A soldering robot's toothed belts are tightened by pushing an idler's slide along a flat aluminium bed, and this part is the fixed abutment for that push. The slide is 20 mm wide and 5 mm thick; its end face stands 3 mm from the abutment and must be moved about 2 mm either way, in fine steps, against 200 N of belt pull. The belt's clamp passes overhead, 6.5 mm above the bed, and 600 abutments are needed a year.

The clamp overhead settles the height. I make the block 5 mm thick, level with the slide, which leaves 1.5 mm under the clamp. Cap heads would stand in its way, so two countersunk M3 screws, 14 mm apart, hold the block down flush.

An M3 set screw runs through the block at half its height, 2.5 mm above the bed, and so meets the middle of the slide's end face. One turn moves the idler 0.5 mm. The thread is 10 mm long, the block's full depth, which is ample for 200 N in aluminium. Only 1 mm of metal lies above and below it, so the hole has to be drilled true.

The outline is a plain 24 × 10 mm rectangle with 1 mm corners. It is milled from 6061 plate and cross-tapped.

The part in CadQuery (millimetres):

```python
"""Jack block."""

import cadquery as cq

SLIDE_T = 5
JACK_Y = (55, 65)
PITCH_X = 7  # from the middle to each mounting screw
CLEARANCE = 3.4  # M3
COUNTERSINK = 2.25 * 3
JACK_SCREW_D = 3

result = (
    cq.Workplane("XY", origin=(0, JACK_Y[0], 0))
    .box(24, JACK_Y[1] - JACK_Y[0], SLIDE_T, centered=(True, False, False))
    .edges("|Z")
    .fillet(1)
    # Clearance holes, with countersinks for flat heads
    .faces(">Z")
    .workplane(centerOption="CenterOfMass")
    .pushPoints([(-PITCH_X, 0), (PITCH_X, 0)])
    .cskHole(CLEARANCE, COUNTERSINK, 90)
    # Tapped hole for the jack screw, through the block
    .faces(">Y")
    .workplane(centerOption="CenterOfMass")
    .hole(JACK_SCREW_D)
)
```
